Inside a robot's bridge run two guide blocks and a belt; outside hangs the head. This part joins them. Datum: the beam's web face, at mid-height, y to the rear, x to the right from the middle of the blocks.

The blocks are at z ±27.5 with their tops at y -13, and have M3 threads on 20 x 20 mm, 3.5 deep. A fixed front strip has its back at y -20, its front at y -22 and its edges at z ±40.5. The beam's lips begin at z ±50, and its screw bosses, which run along its whole length, come in to z ±47.25 between y -19.5 and -8.5, so two slots remain. Belt wheels reach y -13 within z ±11. The belt's lock offers a seat at y -16.5 with M3 threads at x -16 and 1, z -3.

The head straddles the part in a gap of 68.05 mm, with M4 screws from both sides at y -29.25, z ±46.3. It weighs under 95 N and tips forwards with 9.1 N m. A sensor flag screws on at x -29, z 24.5 and 31.5. 400 a year.

Only 7 mm lie between block tops and strip, so the plate is 6 mm thick and clears the strip by 1 mm. M3 heads sink 3.2 mm into it.

Two arms 4.7 mm thick go out through the slots, 0.8 mm from the strip, 4 from the lips and 1.25 from the screw bosses. In front they end in lugs, 11.5 x 10 mm, with M4 threads in their ends. The head is thus fixed from the sides, where a key can reach. The tipping moment loads each arm with about 9.1 / 0.087 = 105 N, lengthwise, which 68 mm of width hardly feels.

A channel 28 mm wide and 1 mm deep passes over the belt wheels, and a pocket takes the belt's lock at its own depth.

It is milled from 6061 flat bar, with the deep channel between the arms first, so that the metal has settled before the block seats are cut. The length is 68 mm, a close fit in the head.

The part in FreeCAD (millimetres):

```python
"""X carriage."""

import FreeCAD as App
import Part
from FreeCAD import Vector

DOWN = Vector(0, 0, -1)
FRONT = Vector(0, -1, 0)
SIDES = (-1, 1)
PITCH = {3: 0.5, 4: 0.7, 5: 0.8, 6: 1.0}
CLEARANCE = {3: 3.4, 4: 4.5, 5: 5.5, 6: 6.6}
COUNTERBORE = {3: 6.2, 4: 7.8, 5: 9.5, 6: 11}
FLAT_HEAD_D = 5.6  # ISO 7046 M3
DRILL_POINT = 0.3  # of the diameter


def clear(m, depth, sink):
    """A clearance hole for a metric screw, counterbored sink deep."""
    head = Part.makeCylinder(COUNTERBORE[m] / 2, sink, Vector(0, 0, 0), DOWN)
    return head.fuse(Part.makeCylinder(CLEARANCE[m] / 2, depth - sink, Vector(0, 0, -sink), DOWN))


def countersunk(depth):
    r = CLEARANCE[3] / 2
    sink = FLAT_HEAD_D / 2 - r
    head = Part.makeCone(FLAT_HEAD_D / 2, r, sink, Vector(0, 0, 0), DOWN)
    return head.fuse(Part.makeCylinder(r, depth - sink, Vector(0, 0, -sink), DOWN))


def tapped(m, depth, blind=False):
    thread = Part.makeCylinder(m / 2, depth, Vector(0, 0, 0), DOWN)
    if not blind:
        return thread
    d, pilot_depth = pilot(m, depth)
    return thread.multiFuse([
        Part.makeCylinder(d / 2, pilot_depth - depth, Vector(0, 0, -depth), DOWN),
        Part.makeCone(d / 2, 0, DRILL_POINT * d, Vector(0, 0, -pilot_depth), DOWN),
    ])


def pilot(m, depth):
    """Diameter and depth of the drill that goes before a tap."""
    return round(m - PITCH[m], 1), depth + 2 * PITCH[m]


WEB_T = 8  # every plate that carries a motor
TEETH = 20
BELT_PITCH = 3
LEAD = TEETH * BELT_PITCH
LONG_BELT = 810
LONG_SPAN = (LONG_BELT - LEAD) / 2
MOTOR_FROM_MID = 180
CLAMP_FLOOR = 24.5
CLAMP_SHIFT = MOTOR_FROM_MID - LONG_SPAN / 2  # midway between the wheels at mid-stroke
FLAG_W = 10
X_GUIDE_TOP, X_GUIDE_BLOCK_HOLES = 13, (20, 20)  # MGN12H

X_RAIL_Z = 27.5
X_SENSOR_Z = 39
CARRIAGE_L, CARRIAGE_T, CARRIAGE_SINK = 68, 6, 3.2
CARRIAGE_ARM, CARRIAGE_LUG, CARRIAGE_RELIEF = (41.3, 46), (-35, -23.5, 51.3), 14
CARRIAGE_FACE = -X_GUIDE_TOP - CARRIAGE_T
X_BLOCK_SCREWS = [
    Vector(a * X_GUIDE_BLOCK_HOLES[0] / 2, CARRIAGE_FACE, s * X_RAIL_Z + b * X_GUIDE_BLOCK_HOLES[1] / 2)
    for s in SIDES for a in SIDES for b in SIDES
]
X_CLAMP_SCREWS = [Vector(CLAMP_SHIFT + s * 8.5, CARRIAGE_FACE, -3) for s in SIDES]
CARRIAGE_FLOOR = -14
FLAG_SCREWS = [Vector((FLAG_W - CARRIAGE_L) / 2, CARRIAGE_FACE, X_SENSOR_Z - y) for y in (7.5, 14.5)]
LUG_PORTS = [((CARRIAGE_LUG[0] + CARRIAGE_LUG[1]) / 2, s * (CARRIAGE_ARM[0] + CARRIAGE_LUG[2]) / 2) for s in SIDES]
CARRIAGE_HOLES = [
    (X_BLOCK_SCREWS, FRONT, clear(3, CARRIAGE_T, CARRIAGE_SINK)),
    (X_CLAMP_SCREWS, FRONT, countersunk(WEB_T - CLAMP_FLOOR - CARRIAGE_FACE)),
    (FLAG_SCREWS, FRONT, tapped(3, CARRIAGE_T)),
    *[([Vector(s * CARRIAGE_L / 2, y, z) for y, z in LUG_PORTS], Vector(s, 0, 0), tapped(4, 13, True)) for s in SIDES],
]


def drill(part, table):
    """Cuts a hole table: rows of points, the way their face looks, and the room of one hole."""
    for points, facing, room in table:
        turn = App.Rotation(Vector(0, 0, 1), facing)
        for p in points:
            part = part.cut(room.transformed(App.Placement(p, turn).toMatrix()))
    return part


def carriage_section():
    (arm_in, arm_out), (lug_front, lug_back, lug_top), back, floor = CARRIAGE_ARM, CARRIAGE_LUG, -X_GUIDE_TOP, CARRIAGE_FLOOR
    half = [(floor, CARRIAGE_RELIEF), (back, CARRIAGE_RELIEF), (back, arm_out), (lug_back, arm_out), (lug_back, lug_top),
            (lug_front, lug_top), (lug_front, arm_in), (CARRIAGE_FACE, arm_in)]
    corners = half + [(y, -z) for y, z in reversed(half)]
    points = [Vector(-CARRIAGE_L / 2, y, z) for y, z in corners]
    return Part.Face(Part.makePolygon(points + points[:1]))


def carriage_pocket():
    bottom = WEB_T - CLAMP_FLOOR
    depth = CARRIAGE_FLOOR - bottom
    # clear the wheels, and take the belt lock
    box = Part.makeBox(29, depth, CARRIAGE_RELIEF + 3, Vector(CLAMP_SHIFT - 14.5, bottom, -CARRIAGE_RELIEF))
    return box.makeFillet(3.5, [e for e in box.Edges if abs(e.Length - depth) < 1e-6])


carriage = carriage_section().extrude(Vector(CARRIAGE_L, 0, 0))
carriage = carriage.cut(carriage_pocket()).removeSplitter()
carriage = drill(carriage, CARRIAGE_HOLES)

result = carriage
Part.show(result)
```
